Design the piece that carries a needle thrust bearing on the front of an upturned servo, at the turning joint of a desktop arm.

Datum: the servo's axis, and z = 0 on its front face; x runs toward the foot. The bearing is 22.3 mm inside and 42.9 mm outside, with its needles between radii of 13.3 and 19.3 mm, and must lie at z = 3, level with the servo's raised panel. That panel covers x = 5 to 32 and y = ±10.3. The horn is 22 mm across and turns. The servo's body ends at x = −11.5, and its foot at x = 38.5. It is 24.6 mm wide at the round end, and 32 mm over the flanges beside the panel. M2 nuts can sit at (6.5, ±13.5), further back in the same rows at 8 mm pitch, and at (36, ±8).

A tipping arm presses one side of the bearing with 52 N, or 120 N at a stall. 2,000 a year, indoors.

The bearing is wider than the servo, so the seat has to reach 10 mm past the servo's round end. Its 3 mm plate there takes at most 120 N x 4.8 mm = 580 N mm, about 12 MPa, which PC bears easily. Lugs 5.4 mm deep along both sides stiffen this overhang.

The opening leaves 0.5 mm round the horn and 0.3 mm round the panel, so panel and seat carry the lower washer together. Beside the horn the top is only about 16 mm wide from the axis, and the washer bridges the outer half of the needle track there.

Four M2 screws hold the seat. Two of them lie under the bearing, so their 1.6 mm heads are sunk 1.7 mm. The screws also locate the seat: with 2.2 mm holes in seat and servo it can shift by 0.2 mm at most, which keeps it off the horn and the panel. A wall 12 mm deep drops behind the foot with 0.3 mm of play, so it doesn't touch; it stiffens the rear edge.

Plate, lugs and wall in one piece suit a mould; two slides form the cross holes in the lugs.

The part in CadQuery (millimetres):

```python
"""Bearing seat. Lies on the yaw servo's flanges, level with its front panel, and carries the thrust bearing."""

import math
import cadquery as cq

GRID = 8  # hole grid of the servo and the lugs
M2_HOLE = 2.2
M2_SINK = 4.2  # counterbore for an M2 cap head
DRAFT = 0.6
SLOPE = math.tan(math.radians(DRAFT))
SIDES = (-1, 1)
FLANGE_ROW = 13.5
FLANGE_HOLES = [6.5 + GRID * k for k in range(4)]
FOOT_HOLE = 36
PANEL_HALF = 10.3
PANEL_END = 32
PANEL_H = 3
PANEL_PLAY = 0.3
HORN_PLAY = 0.5
HORN_D = 22
SEAT_T = PANEL_H
SEAT_FRONT, SEAT_REAR, SEAT_HALF, SEAT_WIDE = 21.5, 40.8, 19, 22
SEAT_CORNER = (32.5, 13)  # where the cut corners start, along and across
SEAT_LUG_END, SEAT_LUG_DEPTH, SEAT_LUG_T, SEAT_LUG_HOLE_Z, SEAT_CHAMFER = 2.5, 5.4, 2.8, 2.2, 2.8
SEAT_LUG_HOLES = [-1.5 - GRID * k for k in range(3)]
SEAT_LUG_SINK, SEAT_LUG_CHAMFER, SEAT_STEP = 1.2, 1.5, (3.5, 6.5)
SEAT_WALL, SEAT_WALL_DEPTH = 2, 12
SEAT_WALL_TAPER = SEAT_WALL_DEPTH * math.tan(math.radians(1))
SEAT_SPARE_Y, SEAT_SPARE_D = 19, 3.4
SEAT_SCREWS = [(x, s * y) for s in SIDES for x, y in ((FOOT_HOLE, GRID), (FLANGE_HOLES[0], FLANGE_ROW))]
SEAT_SINK_D, SEAT_SINK = 4.3, 1.7  # sinks an ISO 7045 M2 head below the thrust washer


def both_halves(points):
    """An outline from its half on +y, which runs from -x to +x."""
    return [(x, -y) for x, y in points] + points[::-1]


def lug_holes(places, face, thickness, sink):
    """Counterbored M2 holes through a lug on +y."""
    return (
        cq.Workplane("XZ", origin=(0, face, 0))
        .pushPoints(places)
        .circle(M2_HOLE / 2)
        .extrude(thickness + 0.3)
        .pushPoints(places)
        .circle(M2_SINK / 2)
        .extrude(sink)
    )


def seat_holes():
    return lug_holes([(x, -SEAT_LUG_HOLE_Z) for x in SEAT_LUG_HOLES], SEAT_HALF, SEAT_LUG_T, SEAT_LUG_SINK)


along, side = SEAT_CORNER
half = [(-SEAT_FRONT, SEAT_HALF), (SEAT_STEP[0], SEAT_HALF), (SEAT_STEP[1], SEAT_WIDE), (along, SEAT_WIDE), (SEAT_REAR, side)]
wall = [(along - SEAT_WALL - 0.4, SEAT_WIDE), (along, SEAT_WIDE), (SEAT_REAR, side)]
wall_inside = [(SEAT_REAR - SEAT_WALL, side - 0.6)]
holes = seat_holes()

seat = cq.Workplane("XY").polyline(both_halves(half)).close().extrude(SEAT_T, taper=1)

rear = wall + [(x, -y) for x, y in wall[::-1] + wall_inside] + wall_inside
wall_top = cq.Wire.makePolygon([cq.Vector(x, y, 0) for x, y in rear[::-1]], close=True)
wall_foot = wall_top.offset2D(-SEAT_WALL_TAPER, "intersection")[0].translate(cq.Vector(0, 0, -SEAT_WALL_DEPTH))
seat = seat.union(cq.Workplane(obj=cq.Solid.makeLoft([wall_top, wall_foot])))

y0, y1, lean = SEAT_HALF - SEAT_LUG_T, SEAT_HALF, SEAT_LUG_DEPTH * SLOPE
lug_side = (
    cq.Sketch()
    .polygon([
        (-SEAT_FRONT, 0),
        (lean - SEAT_FRONT, -SEAT_LUG_DEPTH),
        (SEAT_LUG_END - lean, -SEAT_LUG_DEPTH),
        (SEAT_LUG_END, 0),
        (-SEAT_FRONT, 0),
    ])
    .vertices("<Y")
    .chamfer(SEAT_LUG_CHAMFER)
)
for s in SIDES:
    lug = (
        cq.Workplane("YZ")
        .polyline([(s * y0, 0), (s * (y0 + lean), -SEAT_LUG_DEPTH), (s * y1, -SEAT_LUG_DEPTH), (s * y1, 0)])
        .close()
        .extrude(SEAT_FRONT, both=True)
        .intersect(cq.Workplane("XZ").placeSketch(lug_side).extrude(SEAT_HALF, both=True))
    )
    edge = (
        cq.Workplane("YZ", origin=(-SEAT_FRONT, 0, 0))
        .polyline([(s * SEAT_HALF, 0), (s * SEAT_HALF, SEAT_T), (s * (SEAT_HALF - SEAT_CHAMFER), SEAT_T)])
        .close()
        .extrude(SEAT_FRONT + SEAT_LUG_END)
    )
    seat = seat.union(lug).cut(edge)

seat = seat.cut(holes).cut(holes.mirror("XZ"))

panel_length = PANEL_END + PANEL_PLAY
result = (
    seat.copyWorkplane(cq.Workplane("XY", origin=(0, 0, SEAT_T)))
    .pushPoints([(0, 0)])
    .circle(HORN_D / 2 + HORN_PLAY)
    .cutBlind(-SEAT_T)
    .pushPoints([(panel_length / 2, 0)])
    .rect(panel_length, 2 * (PANEL_HALF + PANEL_PLAY))
    .cutBlind(-SEAT_T)
    .pushPoints([(x, s * FLANGE_ROW) for x in FLANGE_HOLES[1:] for s in SIDES])
    .hole(M2_HOLE, SEAT_T)
    .pushPoints([(x, s * SEAT_SPARE_Y) for x in FLANGE_HOLES[1:] for s in SIDES])
    .cboreHole(M2_HOLE, SEAT_SPARE_D, SEAT_T / 2, SEAT_T)
    .pushPoints(SEAT_SCREWS)
    .cboreHole(M2_HOLE, SEAT_SINK_D, SEAT_SINK, SEAT_T)
)
```
